A screwed ring holds a valve's inlet adapter up against the bottom face of its nylon body, and a fitter must be able to tighten it by hand or strap wrench. Taking that joint face as datum, the body above has a male trapezoidal thread 174 x 4 with 15° flanks and three turns, which climb from 4 to 16 mm, and a dust collar 178.8 mm across at 25 to 27 mm; the adapter's flange below offers a 50° cone, from 168 mm across at 2.5 mm down to 164 mm at 5 mm, and the rest of the adapter that the ring must pass over is 120 mm across. Water at 10 bar pulls the two apart with 19.9 kN, for years, in the wet and at up to 65 °C; 5,000 rings are needed a year, no more than 215 mm across.

The pull runs from the cone through the wall into the thread, so the ring is one continuous wall with a lip below and a hoop at its mouth. It is moulded in PA6-GF30. Behind the thread the wall is about 3.5 mm, which puts some 10 MPa of plain tension in it (19.9 kN on 2,000 mm²), with bending on top.

The cone also spreads the ring: 19.9 kN × tan 50° / 2π is 3.8 kN of hoop tension without friction. So the lip is fed all round by a disc gate, later bored out, and no weld line crosses the hoop. A 5 mm radius blends the relief behind the thread into the cone.

Thirty ribs give grip, run on under the lip and carry it. They lie along the mould's pull and are waisted at the wall, to 2.7 mm under the hoop and, with the draft, about 2.1 mm at the lip, to limit sink marks. The thread is turned, with 0.3 mm of backlash, and so is the relief, an undercut of 2.35 mm that the mould's core couldn't draw past. The ring is 192 mm across.

CAD program (build123d, mm):

```python
"""Ring. Z = 0 is its underside, 14 mm below the joint face; RING_Z, LIP_Z and JOINT_Z are heights above the adapter's bottom end."""

from math import radians, tan
from build123d import *

RING_Z = 85.5
LIP_Z = 94.5
JOINT_Z = 99.5
DRAFT = 0.6
LEAN = tan(radians(DRAFT))
RING_THREAD, RING_PITCH, THREAD_TURNS, RING_FLANK, CREST_PLAY, BACKLASH = 174, 4, 3, 15, 0.25, 0.3  # trapezoidal, with the section of ISO 2904
RING_CORE_R = (RING_THREAD - RING_PITCH) / 2
LIP_R, LIP_SEAT_R, LIP_CONE, RELIEF_R, RING_MOUTH_R = 72, 82, 50, 5, 90.2
RING_H, RING_R, HOOP_R, HOOP_H, RING_TURN = 41.5, 91, 95, 9.5, 4
RIB_R, RIB_PAIRS, RIB_W, DOUBLE_RIB_W, SLOT_TOP = 96, 10, 6, 15, 36.5
RIB_ROOT = 2.7  # the ribs are waisted where they meet the wall


def at(z, flip=False, turn=0):
    return Location((0, 0, z), (180 * flip, 0, turn))


def outline(*corners):
    """A face through corners (u, v); a third number rounds that corner."""
    with BuildSketch() as face:
        with BuildLine():
            Polyline([c[:2] for c in corners], close=True)
        make_face()
        for u, v, radius in (c for c in corners if len(c) == 3):
            fillet(face.vertices().sort_by_distance((u, v))[0], radius)
    return face.sketch


def revolved(*corners):
    """The solid about Z with corners (radius, z)."""
    with BuildPart() as solid:
        with BuildSketch(Plane.XZ):
            add(outline(*corners))
        revolve()
    return solid.part


def thread_width(radius):
    """The width of the body's ring thread at that radius."""
    return RING_PITCH / 2 + 2 * (RING_CORE_R + RING_PITCH / 4 - radius) * tan(radians(RING_FLANK))


def ring_thread(crest, turns, backlash=0):
    """The turns of the trapezoidal ridge, from one pitch over the body's bottom face. Its upper flank bears the load"""
    radii, path = (RING_CORE_R - 1, crest), Wire([Edge.make_helix(RING_PITCH, RING_PITCH, crest)])
    with BuildPart() as ridge:
        with BuildSketch(Plane.XZ):
            add(outline(*[(r, -thread_width(r) / 2 - backlash) for r in radii], *[(r, thread_width(r) / 2) for r in reversed(radii)]))
        sweep(path=path, is_frenet=True)
    return [at((k + 1) * RING_PITCH) * ridge.part for k in range(turns)]


def lip_height(radius):
    """The height of the cone on which the ring carries the adapter"""
    return LIP_Z + (radius - LIP_SEAT_R) * tan(radians(LIP_CONE))


def grip_rib(width, corner):
    """A rib of the ring; a wide one is slotted into two."""
    half, slot, lean, top, waist = width / 2, width / 2 - RIB_W, LEAN * RING_H, RING_H - 1.2, RIB_ROOT / 2
    with BuildPart() as rib:
        with BuildSketch(Plane.XZ):
            add(outline((lean - half, -1), (half - lean, -1), (half, top, corner), (-half, top, corner)))
            if slot > 0:
                add(outline((-slot - lean, -1), (slot + lean, -1), (slot, SLOT_TOP, 1), (-slot, SLOT_TOP, 1)), mode=Mode.SUBTRACT)
        extrude(amount=RIB_R + 1)
        add(revolved((0, -0.5), (RIB_R - lean, -0.5), (RIB_R, RING_H), (0, RING_H)), mode=Mode.INTERSECT)
        fillet(rib.faces().filter_by(GeomType.CONE).edges().filter_by(GeomType.CIRCLE, reverse=True), 1.2)
        add(revolved((LIP_R + 2, 0), (RIB_R - 0.2, 0, 12.5), (RIB_R + 0.2, RING_H), (RING_R, RING_H), (RING_R - 2, 5, 10), (LIP_R + 2, 5)), mode=Mode.INTERSECT)
        with BuildSketch(Plane.XY.offset(RING_H - HOOP_H + 1)):
            with GridLocations(width - RIB_W, 0, 2 if slot > 0 else 1, 1):
                add(outline((waist, -LIP_R), (waist, -RING_R - 0.5), (RIB_W / 2 + 0.6, -HOOP_R), (RIB_W / 2 + 0.6, -LIP_R)))
            mirror(about=Plane.YZ)
        extrude(amount=-RING_H, taper=-DRAFT, mode=Mode.SUBTRACT)
    return rib.part


def ring_bore():
    """Corners of the ring's bore from its mouth in: lead-in, the thread's core, and a relief that blends into the lip's cone"""
    hoop, joint, relief, cone = RING_H - HOOP_H, JOINT_Z - RING_Z, RING_THREAD / 2 + CREST_PLAY + 0.1, RING_CORE_R - 0.1
    return [(RING_MOUTH_R - 0.1, hoop + 3), (RING_CORE_R + 0.15, hoop - 1.5), (RING_CORE_R, joint + 7), (relief, joint + 5.5),
            (relief, lip_height(relief) - RING_Z, RELIEF_R), (cone, lip_height(cone) - RING_Z)]


def ring_shell():
    """One wall under a hoop; the ribs run on under the lip, and carry it."""
    hoop, foot = RING_H - HOOP_H, LIP_SEAT_R - 1
    lip = [(r, lip_height(foot) - RING_Z, 1) for r in (foot, LIP_R + 0.2)]
    with BuildPart() as ring:
        add(revolved((LIP_R, 0), (LIP_R + 3.8, 0), (LIP_R + 4, 3), (RING_R - LEAN * hoop, 3, 12), (RING_R, hoop - 0.5), (HOOP_R - 0.1, hoop + 0.5),
                     (HOOP_R, SLOT_TOP + 0.5), (HOOP_R - 0.1, RING_H, 1), (RING_MOUTH_R, RING_H), *ring_bore(), *lip))
        with PolarLocations(0, RIB_PAIRS):
            add(grip_rib(RIB_W, 2))
        with PolarLocations(0, RIB_PAIRS, 180 / RIB_PAIRS):
            add(grip_rib(DOUBLE_RIB_W, 4))
    return ring.part


with BuildPart() as ring:
    add(ring_shell())
    with Locations(at(JOINT_Z - RING_Z, turn=-RING_TURN)):
        for turn in ring_thread(RING_THREAD / 2 + CREST_PLAY, THREAD_TURNS + 2, BACKLASH):
            add(turn, mode=Mode.SUBTRACT)

result = ring.part
```
